The gap under a toy car's front bumper needs an upright plate that closes the nose and suggests a radiator grille. Taking the lower edge of the side walls as datum, the bumper's underside is 11.7 mm up; the walls' inner faces are 41 mm apart and their outer faces 45 mm, and each has a slot for a 2 mm sheet that starts 7 mm up and is open at the top until the bumper goes on. Nothing loads it, as the bumper stands ahead of it, and 20,000 are fitted each year by children, without glue.

With no load to carry, this plate only has to fill its gap and stay there. It is a laser-cut rectangle of 2 mm plywood, 41 mm wide and 11.7 mm high, from the walls' lower edge to the bumper.

One tab on each side, 4.7 mm high, sits in the wall's open slot and ends flush with the outer face. The tab's top is level with the plate's, so the bumper closes the slot over it and locks the apron in. Chamfers of 0.5 mm on the tab corners ease the entry.

Two slots of 13 x 2 mm make the grille. They lie side by side, 3 mm above the lower edge at their middle, with 2 mm of wood between them.

The model, in CadQuery:

```python
"""Apron. The upright plate under the front bumper, drawn as (y, z).

z counts from the ground, 12.5 mm below the side walls' lower edge.
"""

import cadquery as cq

PLY = 2
TAB_LEAD = 0.5  # chamfer on the corners of each tab
INNER = 20.5  # half the room between the side plates
OUTER = INNER + PLY
SILL_Z = 12.5
FRONT_BUMPER_Z = 24.2
APRON_TAB_Z = 19.5
GRILLE, GRILLE_Y, GRILLE_Z = (13, 2), 7.5, 15.5  # two slots in the apron


def tabs(length, reach):
    """A pair of tabs that reach so far to each side along y, with a lead-in on their corners."""
    return (
        cq.Workplane("XY")
        .box(2 * reach, length, PLY, centered=(True, False, False))
        .edges("|Z")
        .chamfer(TAB_LEAD)
    )


apron = (
    cq.Workplane("XY", origin=(0, SILL_Z, 0))
    .box(2 * INNER, FRONT_BUMPER_Z - SILL_Z, PLY, centered=(True, False, False))
    .union(tabs(FRONT_BUMPER_Z - APRON_TAB_Z, OUTER).translate((0, APRON_TAB_Z, 0)))
)

grille = (
    cq.Workplane("XY")
    .pushPoints([(-GRILLE_Y, GRILLE_Z), (GRILLE_Y, GRILLE_Z)])
    .rect(*GRILLE)
    .extrude(PLY)
)

result = apron.cut(grille)
```
